Below the arm's swivel shaft hangs the post that carries handle and cup. This part joins the two and lets a fitter tilt the post a little to set it plumb.

Zero is the shaft's shoulder, 55 mm across, which rests on your part. From there a 40 mm spigot goes down 46 mm. A 16 mm pin crosses it 21 mm below zero and also passes two lugs of the post, 69 mm apart inside. The post's top plate lies 62 mm below zero; it measures 98 mm along the pin and 170 mm across it. The post tilts about the pin, and your part must both set the angle and hold it. Load: 750 N hanging, and 150 N pushed sideways at the gripped load, whose top is 737 mm below the pin. 60 a year.

The pin does two jobs: it holds the shaft's spigot in the block and is the hinge for the post. The block is 68 mm wide between the lugs, 0.5 mm clear on each side, and 48 mm high, so the spigot ends 2 mm inside it. Round the 40 mm bore, 14 mm of wall remains towards the lugs.

To set the tilt, two wings reach out to 160 mm across the pin. Each has an M12 thread, 62 mm from the middle, for a jack screw that presses on the post's plate. One is slackened, the other tightened. A push of 150 N at 737 mm is 111 N m, or 1.8 kN on one screw. It bends the 15 mm wing at its root, 20 mm away, with 14 MPa.

Bore and cross hole must meet squarely, so the part is milled from one S235 block, bored and reamed. Zinc plating protects it.

The model, in build123d:

```python
"""Hanger block. z = 0 is its underside, 48 mm below the shaft's shoulder; the pin lies along x. Z_HANGER and Z_HANGER_PIN are heights above the floor."""

from build123d import *

SHAFT_SPIGOT = 40
Z_HANGER, HANGER_H, HANGER_T, HANGER_W, WING_W, WING_T, JACK_PITCH = 1360, 48, 68, 84, 160, 15, 124
Z_HANGER_PIN = 1387
HANGER_PIN_D = 16
UP, DOWN = (Align.CENTER, Align.CENTER, Align.MIN), (Align.CENTER, Align.CENTER, Align.MAX)
X = Vector(1, 0, 0)
CUT = Mode.SUBTRACT


def facing(x, y, z, way):
    """A place whose z axis points along way."""
    return Location(Plane((x, y, z), z_dir=way))


def round_bar(d, z0, z1, mode=Mode.ADD):
    with Locations((0, 0, z0)):
        Cylinder(d / 2, z1 - z0, align=UP, mode=mode)


def bore(d, depth):
    """A flat-bottomed or through hole, down from the current places."""
    Cylinder(d / 2, depth, align=DOWN, mode=CUT)


with BuildPart() as p:
    Box(HANGER_T, WING_W, WING_T, align=UP)
    Box(HANGER_T, HANGER_W, HANGER_H, align=UP)
    round_bar(SHAFT_SPIGOT, 0, HANGER_H, CUT)
    with Locations((0, 0, WING_T)), GridLocations(0, JACK_PITCH, 1, 2):
        bore(12, WING_T)
    with Locations(facing(HANGER_T / 2, 0, Z_HANGER_PIN - Z_HANGER, X)):
        bore(HANGER_PIN_D, HANGER_T)

result = p.part
```
